In an incubator's rear duct, air flows down at 0.03 m³/s and has to pass through a cooling coil that is much narrower than the duct. Design the piece that closes the space round the coil's top.

Depths count from the back wall, widths from the middle, heights from the top of the fins.
- The duct is 610 mm wide and 100 mm deep. Posts of 1 mm angle stand in its front corners: each lines 25 mm of the side wall and 65 mm of the front.
- The fins cover 291 mm of width, and 3 to 73 mm of depth. The coil's casing has side plates 300 mm apart and a front plate whose inner face is at 75 mm. These plates end level with the top of the fins.
- The back wall has M4 threads 225 mm to each side, 23 mm up.
- A heater hangs 48 mm up.
- The posts and the duct's front panel are fitted later and must not catch.
- The air is damp, and the coil drips.

Quantity: 200 a year.

Left alone, most of the air would go round the coil, as the duct has 61,000 mm² and the fins only about 20,000 mm². A shelf across the duct, 1 mm above the fins, sends it through them.

The shelf has one opening of 290 x 64 mm, where the air moves at 0.03 / (0.29 x 0.064) = 1.6 m/s. The opening lies at least 5 mm inside the casing's side and front plates, so little air slips down outside them.

The shelf is 606 mm long and 98 mm deep. That leaves 2 mm at each end, enough to clear the posts, and 2 mm in front, so the panel goes on freely and the posts' front legs are cleared by 1 mm. Less the posts' thickness, these slits add up to about 1,400 mm², less than a tenth of the opening.

It is laser-cut and folded from 1 mm stainless 304, which stands the damp. The rear edge turns up 30 mm and carries the two screw holes, where a driver reaches them from the front. The front edge turns up 15 mm to keep the long shelf straight. Both stay below the heater.

CAD program (CadQuery, mm):

```python
"""Coil shroud. Shuts the duct round the coil, so that the air goes through the fins.

The origin lies on the shelf's underside, 1 mm above the fins and 38 mm in front of the back wall; +Y points to that wall.
"""

import cadquery as cq

T = 1  # the usual folded sheet; inside radii are one thickness
ROOM_W = 610
ROOM_BACK = 750
DUCT_Y = 650
COIL_Y = 712
COIL_Z = 1080
BRACKET_X = 150
FIN = (120, 70)
SHROUD_Z = COIL_Z + FIN[0] / 2 + 1
SHROUD_SCREWS = [(x, SHROUD_Z + 22) for x in (-225, 225)]

front = DUCT_Y + 2 - COIL_Y
back = ROOM_BACK - COIL_Y

shroud = (
    cq.Workplane("YZ")
    .moveTo(front, 15)
    .lineTo(front, 2 * T)
    .tangentArcPoint((2 * T, -2 * T))
    .lineTo(back - 2 * T, 0)
    .tangentArcPoint((2 * T, 2 * T))
    .lineTo(back, 30)
    .lineTo(back - T, 30)
    .lineTo(back - T, 2 * T)
    .tangentArcPoint((-T, -T))
    .lineTo(front + 2 * T, T)
    .tangentArcPoint((-T, T))
    .lineTo(front + T, 15)
    .close()
    .extrude(ROOM_W / 2 - 2, both=True)
)

shroud = shroud.cut(cq.Workplane("XY").box(2 * BRACKET_X - 10, FIN[1] - 6, 4 * T))

screw_holes = (
    cq.Workplane("XZ")
    .pushPoints([(x, z - SHROUD_Z) for x, z in SHROUD_SCREWS])
    .circle(2.5)
    .extrude(-2 * back)
)

result = shroud.cut(screw_holes)
```
